- Job: in one pole of a circuit breaker, holds the fixed arcing contact above the main terminal and leads the arc's current into it.
- Datum: the terminal's top face, and the line of its two M5 threads, 12 to each side of the middle.
- Terminal: 50 wide, 12 thick, ending 8 ahead of that line.
- Arcing contact: a plate 50 x 10 x 2, brazed on. Its front face must lie 10 ahead of the line, its middle 13 up.
- A steel arc runner 2 thick lies on top, level with the contact's upper edge, under the same two screws.
- The chamber ends 25 behind the line.
- Current: up to 65 kA for about 20 ms, with arc heat at the front.
- 9,000 a year.

Everything that touches this piece is flat, so a plain block will do: 50 wide, 16 deep, 18 high, sawn from rectangular copper bar, drilled and silvered.

The height brings its top level with the contact's upper edge, so the arc can step from contact to runner. The front face lies 8 ahead of the screws, flush with the terminal, and the 2 mm contact then reaches 10. The depth is the same behind the screws as in front, so the block can't be fitted the wrong way round before brazing.

Two 5.2 holes pass the M5 screws. Screws 30 long go through runner and block and leave 10 in the 12 mm terminal. With the holes taken off, about 757 mm² carries the current; 65 kA for 20 ms warms it by about 1 K. The arc heats the front face far more, and solid copper draws that away.

The model, in FreeCAD:

```python
"""Arcing block. Carries the arcing contact and the runner on the upper terminal; its top is z = 0."""

import FreeCAD as App
import Part
from FreeCAD import Vector

BAR_W, BAR_H = 50, 12
TERMINAL_Z = (130, 245)
CONTACT_Y = 212
TIP_T = 2
TIP_HIGH = 10
ARCING_Z = 264
RUNNER_SCREW_X, RUNNER_SCREW_Y, RUNNER_Z = (12, -12), 222, ARCING_Z + TIP_HIGH / 2

half_depth = RUNNER_SCREW_Y - CONTACT_Y - TIP_T
height = RUNNER_Z - (TERMINAL_Z[1] + BAR_H / 2)

block = Part.makeBox(BAR_W, 2 * half_depth, height, Vector(-BAR_W / 2, -half_depth, -height))
holes = [Part.makeCylinder(5.2 / 2, height + 2, Vector(x, 0, -height - 1)) for x in RUNNER_SCREW_X]

result = block.cut(holes)
Part.show(result)
```
